Three grip rods turn a screw press through this part, and one hand can pull 250 N at 246 mm from the axis, or 62 N m. Heights are from the top of a fixed bronze flange, 44 mm across and 3 mm thick, on an iron neck 54 mm across, where the part's weight rests: a spindle 29.94 mm outside and 23 inside stands up to 31 mm, with three 4.6 mm radial holes at 8 mm, 120° apart; the 22 mm screw inside rises to 65 mm; the rods, 16 mm thick with an M12 × 1.25 end 11 mm long, point outward from 54 mm on the axis, rising 2.5°. Dust must stay out and oil must be able to reach the screw; other parts leave a radius of 50 mm free, and 2,000 are needed a year.

The hub is a stepped cap, turned from C45 and closed at the top to keep dust off the screw. A skirt with a 56 mm bore reaches down over the flange and the neck's edge. Its inner shoulder leaves 0.3 mm of end float over the flange.

The 30 mm bore takes the spindle, and a 24 mm bore above it clears the raised screw by 2 mm at the top. A 3 mm hole in the crown lets oil drip onto the screw.

The head is 70 mm across, so each rod gets a 16 mm socket 12 mm deep, with its M12 thread beyond the floor. The plain socket takes the bending and the thread only draws the rod in. Three flats are milled between the rods.

Three M6 threads through the 15 mm skirt wall take dog-point screws. At 62 N m each 4.5 mm dog carries 1.4 kN in shear, or 87 MPa. The same dogs hold the spindle up, so nothing needs setting.

The model, in FreeCAD:

```python
"""Hub. Its underside is z = 0, 6 mm below the top of the bronze flange when the hub is lifted by its end float."""

import FreeCAD as App
import Part
from FreeCAD import Vector

EDGE = 0.5
HEAD_Z = 457
NECK_H = 102
SPINDLE_D = 30
BUSH_FLANGE_H = 3
HUB_Z = HEAD_Z + 99
SKIRT_D, SKIRT_H, HUB_D, HUB_H, HUB_FLAT = 60, 45, 70, 75, 30.1
CROWN_D, CROWN_H, CROWN_ROUND, OIL_HOLE = 40, 4, 2, 3
SKIRT_BORE, HUB_SEAT_DEPTH, HUB_BORE, HUB_BORE_DEPTH = 56, 38, 24, 73
END_FLOAT = 0.3  # fixed by the places of the dogs' holes
SKIRT_DEPTH = HEAD_Z + NECK_H + BUSH_FLANGE_H + END_FLOAT - HUB_Z
HUB_SCREW = 6
HUB_SCREW_AT = 14
SPOKE_AT = 60
SPOKE_RISE = 2.5
SPOKE_D = 16
SPOKE_SEAT_R = 23
ROOT_THREAD = 12
THIRDS = (0, 120, 240)


def turned(points):
    """A solid of revolution about z from (radius, z) corners."""
    corners = [Vector(r, 0, z) for r, z in points]
    section = Part.Face(Part.makePolygon(corners + corners[:1]))
    return section.revolve(Vector(0, 0, 0), Vector(0, 0, 1), 360)


def radial(angle, r, z, rise=0):
    """A place at distance r from the hub's axis, its z pointing outward."""
    turn = App.Rotation(Vector(0, 0, 1), angle) * App.Rotation(Vector(0, 1, 0), 90 - rise)
    return App.Placement(Vector(0, 0, z) + turn.multVec(Vector(0, 0, r)), turn)


def radial_cylinder(d, length, place):
    """A cylinder that starts at a place and runs outward."""
    return Part.makeCylinder(d / 2, length).transformed(place.toMatrix())


skirt, head, crown, top = SKIRT_D / 2, HUB_D / 2, CROWN_D / 2, HUB_H + CROWN_H
hub = turned([(0, 0), (skirt - EDGE, 0), (skirt, EDGE), (skirt, SKIRT_H), (head, SKIRT_H), (head, HUB_H - EDGE), (head - EDGE, HUB_H),
              (crown, HUB_H), (crown, top), (0, top)])
crown_edge = [e for e in hub.Edges if isinstance(e.Curve, Part.Circle) and abs(e.CenterOfMass.z - top) < 1e-4]
hub = hub.makeFillet(CROWN_ROUND, crown_edge)

for a in THIRDS:
    flat = Part.makeBox(HUB_D, HUB_D, 2 * HUB_H, Vector(HUB_FLAT, -HUB_D / 2, 0))
    hub = hub.cut(flat.rotated(Vector(0, 0, 0), Vector(0, 0, 1), a + 60))

for d, depth in ((SKIRT_BORE, SKIRT_DEPTH), (SPINDLE_D, HUB_SEAT_DEPTH), (HUB_BORE, HUB_BORE_DEPTH), (OIL_HOLE, top)):
    hub = hub.cut(Part.makeCylinder(d / 2, depth))

for a in THIRDS:
    hub = hub.cut(radial_cylinder(SPOKE_D, head, radial(a, SPOKE_SEAT_R, SPOKE_AT, SPOKE_RISE)))
    hub = hub.cut(radial_cylinder(ROOT_THREAD, SPOKE_SEAT_R - HUB_BORE / 3, radial(a, HUB_BORE / 3, SPOKE_AT, SPOKE_RISE)))
    hub = hub.cut(radial_cylinder(HUB_SCREW, head, radial(a, 0, HUB_SCREW_AT)))

result = hub
Part.show(result)
```
